This is the fixed core of a flat outer-rotor motor that drives a drone's propeller. The yearly need is 1,200.

Heights are from the mounting pad, z = 0, on the shaft's axis. The pad has four M4 screws from below on a 35 mm circle, reaching up to z = 5.5. Three motor leads come up at 26.5 mm from the axis, midway between two of the screws, through a bush with a 9 mm nose.

Two bearings, 22 mm outside and 6 mm wide, sit at z = 3 to 9 and 23 to 29. The wound stator has a 27 mm bore and is 15 mm high from z = 10; its coils hang 2.5 mm lower. The spinning magnet ring is 66.8 mm inside and starts at z = 7. The spinning bell passes over the middle at z = 30.

Peak torque is 2.2 N m and thrust 85 N. The motor runs hot in wet, dusty air.

One turned piece carries both stator and bearings, so the air gap depends on few surfaces. I use 6061, which also leads heat down into the mount, and anodise it.

A tube of 26.95 mm fits the stator's bore with room for adhesive. The stator rests on a 29.5 mm shoulder at z = 10. The bond sees 2.2 N m / 13.5 mm = 163 N over 1,270 mm², about 0.13 MPa.

The bearing seats are 21.99 mm, a light press when cold. Aluminium outgrows the steel rings by 0.01 mm in 40 K, so the press is gone by about 60 °C; the bearings therefore go in with retaining compound, which holds them when the base is hot. Between them the bore narrows to 19.5 mm, which gives each outer ring a stop.

The foot is 6 mm thick out to 43 mm diameter, for the M4 threads. Beyond that it thins to 2 mm, and at 64 mm it stays inside and below the magnet ring. A 9.2 mm hole in this thin rim takes the lead bush, which also sets which way the motor faces.

The part in CadQuery (millimetres):

```python
"""Motor base."""

import cadquery as cq

MOTOR_PCD = 35
PHASE_X = 26.5
BASE_RIM, BASE_HUB, BASE_SHOULDER, BASE_TUBE = (64, 2), (43, 6), (29.5, 10), (26.95, 29)  # diameter, top
BASE_LEAD_HOLE = 9.2  # takes the nose of the phase bush, which clocks the motor
BEARING_D = 22
BEARING_W = 6
BEARING_LAND = 19.5
BEARING_Z = (3, BASE_TUBE[1] - BEARING_W)
BEARING_PRESS = 0.01


def turned(points):
    """The solid of revolution about Z of (diameter, z) corners."""
    half = cq.Workplane("XZ").polyline([(d / 2, z) for d, z in points]).close()
    return half.revolve(360, (0, 0, 0), (0, 1, 0))


def base_corners():
    steps, top, seat, lead = (BASE_RIM, BASE_HUB, BASE_SHOULDER, BASE_TUBE), BASE_TUBE[1], BEARING_D - BEARING_PRESS, 0.3
    outside = [p for (d, z), low in zip(steps, (0, *[s[1] for s in steps])) for p in ((d, low), (d, z))]
    return [(seat + 2 * lead, 0), *outside[:-1], (BASE_TUBE[0], top - lead), (BASE_TUBE[0] - 2 * lead, top), (seat + 2 * lead, top), (seat, top - lead),
            (seat, BEARING_Z[1]), (BEARING_LAND, BEARING_Z[1]), (BEARING_LAND, BEARING_Z[0] + BEARING_W), (seat, BEARING_Z[0] + BEARING_W), (seat, lead)]


base = (
    turned(base_corners())
    .copyWorkplane(cq.Workplane("XY"))
    .polarArray(MOTOR_PCD / 2, 45, 360, 4)
    .circle(4 / 2)
    .cutBlind(BASE_HUB[1])
    .copyWorkplane(cq.Workplane("XY"))
    .pushPoints([(PHASE_X, 0)])
    .circle(BASE_LEAD_HOLE / 2)
    .cutBlind(BASE_HUB[1])
)

result = base
```
